The welding torch hangs on a shock sensor, and the sensor has a round 20 mm stem that the robot's torch arm must hold. The arm provides one half: a half-round 20 mm seat, 19 mm long and 38 wide, with its flat face 0.5 mm short of the stem's axis. It has two M5 threads, 14 mm to each side of that axis. Please design what closes the other half.

The stem must not turn or slide, but the fitter has to be able to loosen it and set the sensor's angle before the torch goes on. Take the full 5 kg payload acting on the torch's line, 52 mm from the stem: 2.6 N m. The torch's body starts 35 mm from the stem's axis on your side, and the screws go in from there. Spatter lands on it. We build 500 robots a year with one each.

Half of a split clamp answers this: a block with a half-round 20 mm seat and two screws. It matches the arm's 38 x 19 mm face. Its own face also stops 0.5 mm short of the axis, so a 1 mm gap remains and the screws squeeze the stem, not the two faces.

With a modest 3 kN in each M5, friction holds about 0.15 x 6,000 x 0.02 = 18 N m, seven times the load.

The block reaches 16 mm from the axis, which leaves 6 mm behind the seat. With 5 mm screw heads it ends at 21, clear of the torch. Two plain 5.5 mm holes go straight through.

I mill it from 6061 flat bar, since a saw cut, one bore and two holes make the piece.

The model, in CadQuery:

```python
"""Stem cap."""

import cadquery as cq

CLEAR = {3: 3.4, 4: 4.5, 5: 5.5, 6: 6.6, 8: 9, 10: 11}
STEM_D = 20
STEM_Z = (22, 41)
SIDES = (1, -1)

STEM_SCREW_X = 14
STEM_X = STEM_SCREW_X + 5
STEM_CAP_T = 16
width = 2 * STEM_X
thick = STEM_CAP_T
height = STEM_Z[1] - STEM_Z[0]
bore = STEM_D
gap = 0.5

clamp = (
    cq.Workplane("XY")
    .box(width, thick - gap, height)
    .translate((0, -(thick + gap) / 2, 0))
    .cut(cq.Workplane("XY").circle(bore / 2).extrude(height / 2, both=True))
    .faces("<Y")
    .workplane(origin=(0, 0, 0))
    .pushPoints([(s * STEM_SCREW_X, 0) for s in SIDES])
    .hole(CLEAR[5])
)

result = clamp
```
